The upper link of our wafer robot's arm is a hollow box, open at the top. This part closes its shoulder end, and it is also the only path for torque from the drive shaft into the link: 56 N m at peak.

Datum is the shaft's axis and the link's top face, x toward the elbow. The shaft, 30 mm across, ends level with that face. It has four M4 threads on a 22 mm circle at 45° to x, and two 5 mm dowels at y ±11 that stand 7 mm proud. The link's rim is 8 mm wide with an outer radius of 84 mm about the shaft, running on straight at y ±84. Its M3 threads are at x -56.5, y ±56.5, and at x 30 and 130, y ±80. Another lid begins at x 140.3. The forearm sweeps across at 12 mm above the datum. It works in clean air. Plan for 60 a year.

Torque comes in on a 22 mm circle and leaves at the rim, so the lid is a solid plate, not a thin cover. It is milled from aluminium 6061-T6 and anodised.

The two dowels carry the torque: 56 000 / 22 = 2550 N on each, or 2550 / (5 x 7) = 73 N/mm² on the holes, well below the alloy's yield of about 275. The holes are 5.02 mm, so the lid slips on with hardly any play. The six rim screws lie 80 to 153 mm from the axis and share the torque, at about 90 N each on average.

A thickness of 8 mm takes the dowels' full 7 mm and leaves 4 mm to the forearm. An M4 head is 4 mm high and would touch it, so every head is sunk flush, with 4 mm of metal left under the M4 heads.

The outline follows the link and stops at x 140, 0.3 mm before the next lid.

The model, in CadQuery:

```python
"""Shoulder lid. Takes the shoulder shaft's torque into the upper arm."""

import cadquery as cq

LINK_R = 84
UPPER_LID = 8
UPPER_SEAM = 140
UPPER_LID_SCREWS = [(u, s * v) for u, v in ((-56.5, 56.5), (30, 80), (130, 80)) for s in (-1, 1)]
SHAFT_PCD = 22
DOWEL_FIT = 0.02
CLEARANCE = {2: 2.4, 3: 3.4, 4: 4.5, 5: 5.5, 6: 6.6, 8: 9}
COUNTERBORE = {3: 6, 4: 8, 5: 10, 6: 11, 8: 15}

lid = (
    cq.Workplane("XY")
    .moveTo(0, LINK_R)
    .threePointArc((-LINK_R, 0), (0, -LINK_R))
    .lineTo(UPPER_SEAM, -LINK_R)
    .lineTo(UPPER_SEAM, LINK_R)
    .close()
    .extrude(UPPER_LID)
)

lid = (
    lid.faces(">Z")
    .workplane(origin=(0, 0, 0))
    .pushPoints(UPPER_LID_SCREWS)
    .cboreHole(CLEARANCE[3], COUNTERBORE[3], 3)
    .polarArray(SHAFT_PCD / 2, 45, 360, 4)
    .cboreHole(CLEARANCE[4], COUNTERBORE[4], 4)
    .polarArray(SHAFT_PCD / 2, 90, 360, 2)
    .hole(5 + DOWEL_FIT)
)

result = lid
```
